- Carries torque from a plastic gear to a plastic crank in a toy's leg drive, through the wall between them.
- Positions from the gear's inner face: gear 0 to 4.8 mm; two bronze bushes, 3.0 mm bore, from 5.1 to 13.5 mm; crank hub from 13.8 mm, with room for the shaft up to 22.5 mm.
- Bores that grip the shaft: gear 2.87 mm; crank hub 2.87 mm as far as 18.3 mm, then narrowing to 2.52 mm.
- Gear and crank must neither slip nor come off. The shaft goes in from the gear's end, through the bushes, and the crank is pressed on last.
- Torque: 85 mN m with the motor stalled, 0.2 N m when a foot is caught and pulled.
- It turns at about 110 rpm, indoors, with light grease.
- 40,000 a year.

A pin with a head, 40,000 times a year, is work for cold heading: the head is upset from wire and nothing is cut away. Stainless 304 needs no plating that could wear off in the bushes.

The shaft is 2.95 mm thick, a running fit in the 3.0 mm bores. Its head, 4.4 mm across and 1.8 mm high, stops the gear from coming off inward. Knurls carry the torque, one under the head for the gear and one at the far end for the crank. The far knurl has to pass through both bushes, so that end is reduced to 2.6 mm over its last 4.2 mm. The step lies 4.5 mm inside the crank's hub, so the hub also grips the full diameter.

Without knurls the shaft would have only its smooth press fits against slipping. Once the nylon gear has relaxed to a modulus of about 500 MPa, its bore presses on the shaft with some 8 MPa. At a friction of 0.15 that holds 0.15 × 8 × π × 2.95² × 4.5 / 2 = 74 mN m, less than the stalled motor's 85 and little over a third of what a caught foot asks. So two straight knurls of 24 ridges are rolled on, each standing 0.15 mm over the plain diameter: 3.1 mm over the crests from 0.5 to 4.3 mm, which stays inside the gear, and 2.75 mm over the crests from 18.8 to 21.9 mm, which also passes through the 2.87 mm bores. The crank's knurl is the more heavily loaded: at 0.2 N m its ridges, 0.115 mm deep in the plastic, press on it with 200 / (1.32 × 24 × 0.115 × 3.1) = 18 MPa, which acetal bears.

At 0.2 N m the thin end, 2.45 mm across the roots of its knurl, sees 16 × 200 / (π × 2.45³) = 69 MPa in shear, which 304 bears. The shaft bottoms at 22.5 mm, and this sets the end float without a gauge.

CAD program (FreeCAD, mm):

```python
"""Half shaft with two rolled knurls: one under the head for the gear, one on the reduced end for the crank. The step lies deep inside the crank's hub."""

import math

import FreeCAD as App
import Part
from FreeCAD import Vector

LEAD_IN = 0.3
THRUST_LEVEL = 42.6  # the faces that the legs run against
GEAR_W = 4.8
SHAFT_D, SHAFT_END_D, SHAFT_END_L, SHAFT_HEAD_D, SHAFT_HEAD_H = 2.95, 2.6, 4.2, 4.4, 1.8
KNURL_RISE, KNURL_RIDGES = 0.15, 24  # the rise is of the diameter over the crests
BUSH_FLANGE_T = 1.5
BEARING_IN = 25.5
END_FLOAT = 0.6
GEAR_IN = BEARING_IN - BUSH_FLANGE_T - END_FLOAT / 2 - GEAR_W
SHAFT_OUT = THRUST_LEVEL - 1.2


def turned(*profile):
    """Revolves a profile of (r, z) corners about z."""
    corners = [Vector(r, 0, z) for r, z in profile]
    section = Part.Face(Part.makePolygon(corners + corners[:1]))
    return section.revolve(Vector(0, 0, 0), Vector(0, 0, 1), 360)


def half_shaft_profile():
    end, c = SHAFT_OUT - GEAR_IN, LEAD_IN
    step = end - SHAFT_END_L
    return [(0, -SHAFT_HEAD_H), (SHAFT_HEAD_D / 2 - 0.5, -SHAFT_HEAD_H), (SHAFT_HEAD_D / 2, 0.5 - SHAFT_HEAD_H), (SHAFT_HEAD_D / 2, 0), (SHAFT_D / 2 + 0.2, 0), (SHAFT_D / 2, 0.2),
            (SHAFT_D / 2, step - 0.2), (SHAFT_END_D / 2, step + 0.2), (SHAFT_END_D / 2, end - c), (SHAFT_END_D / 2 - c, end), (0, end)]


def knurl(shape, d, start, end):
    """A straight knurl rolled on the diameter d: its ridges rise as far as its grooves sink."""
    blank = Part.makeCylinder(d, end - start, Vector(0, 0, start))
    corners = []
    for k in range(2 * KNURL_RIDGES):
        r = (d + (-1) ** k * KNURL_RISE) / 2
        a = k * math.pi / KNURL_RIDGES
        corners.append(Vector(r * math.cos(a), r * math.sin(a), start))
    section = Part.Face(Part.makePolygon(corners + corners[:1]))
    ridges = section.extrude(Vector(0, 0, end - start))
    return shape.cut(blank).fuse(ridges).removeSplitter()


shaft = turned(*half_shaft_profile())
shaft_end = SHAFT_OUT - GEAR_IN
shaft = knurl(shaft, SHAFT_D, 0.5, GEAR_W - 0.5)  # for the gear
shaft = knurl(shaft, SHAFT_END_D, shaft_end - SHAFT_END_L + 0.5, shaft_end - 2 * LEAD_IN)  # for the crank

result = shaft
Part.show(result)
```
